- Number needed: 400,000 a year.
- Job: a fixed axle on which the idle pulley of a window cleaning robot's track turns.
- Datum: outer face of the gear case's boss, 11 mm across. The case is glass-filled nylon, with a 5.94 mm bore, 8.3 mm deep.
- Pulley: 6.2 mm bore, 17 mm long over its hubs. It must start 1.1 mm out from the face and keep a few tenths of end play.
- Clip: 0.7 mm thick, for a 5 mm groove, outside the pulley.
- A wall stands 20.8 mm out from the face.
- Load: 98 N across the axle, 9.6 mm from the face. The axle must neither turn nor creep out.
- Surroundings: water and cleaning fluid.

The bending moment at the boss is 98 x 9.6 = 940 N·mm. On a 6 mm pin that is 44 MPa, which is easy for 304 stainless, and this steel stands the wet.

The shape is a pin with one collar, so it is headed cold from wire: one blow upsets the collar, and the groove is rolled. No bar is turned away.

The collar is 9 mm across and 1 mm thick. It sets the depth as the axle is pressed in, and keeps the pulley off the plastic. The root goes 7.9 mm into the bore with 0.06 mm of interference, and a taper leads it in. It is knurled up to the collar (not drawn) against turning. The groove begins 18.4 mm from the face, which leaves the pulley about 0.4 mm of play. The end stops 0.4 mm short of the wall.

The part in build123d (millimetres):

```python
"""Idler axle. z = 0 is the inner end of its root, and z points outward; the face of the case's boss lies at z = 7.9.

TRACK_X, SHAFT_END, IDLER_ROOT, CLIP_Z and COLLAR_Z are measured from the robot's middle.
"""

from build123d import *

TRACK_X = 113.2
SHAFT_D = 6
HUB_HALF = 8.5
SHAFT_END = 124
IDLER_ROOT = 95.7
COLLAR = 1
CLIP_Z = 122
AXLE_GROOVE = 5
GROOVE = 0.75
COLLAR_Z = TRACK_X - HUB_HALF - 0.1 - COLLAR


def outline(points, r=0):
    """A closed figure. A point of four numbers is an arc: through the first two, to the last two."""
    with BuildSketch() as sketch:
        with BuildLine():
            for start, end in zip(points, points[1:] + points[:1]):
                if len(end) == 4:
                    ThreePointArc(start[-2:], end[:2], end[2:])
                else:
                    Line(start[-2:], end)
        make_face()
        if r:
            fillet(sketch.vertices(), r)
    return sketch.sketch


def turned(points):
    """A figure of (radius, z) revolved about Z."""
    with BuildPart() as part:
        revolve(Plane.XZ * outline(points), Axis.Z)
    return part.part


def clip_end(origin, groove):
    """The outer end of a shaft or axle, as radius and z."""
    r, clip, end = SHAFT_D / 2, CLIP_Z - origin, SHAFT_END - origin
    return [(r, clip), (groove / 2, clip), (groove / 2, clip + GROOVE), (r, clip + GROOVE), (r, end - 0.3), (r - 0.3, end), (0, end)]


# its root is knurled up to the collar; the knurl is not drawn
r, collar = SHAFT_D / 2, COLLAR_Z - IDLER_ROOT
with BuildPart() as part:
    add(turned([(0, 0), (r - 0.4, 0), (r, 0.7), (r, collar), (4.5, collar), (4.5, collar + COLLAR), (r, collar + COLLAR), *clip_end(IDLER_ROOT, AXLE_GROOVE)]))

result = part.part
```
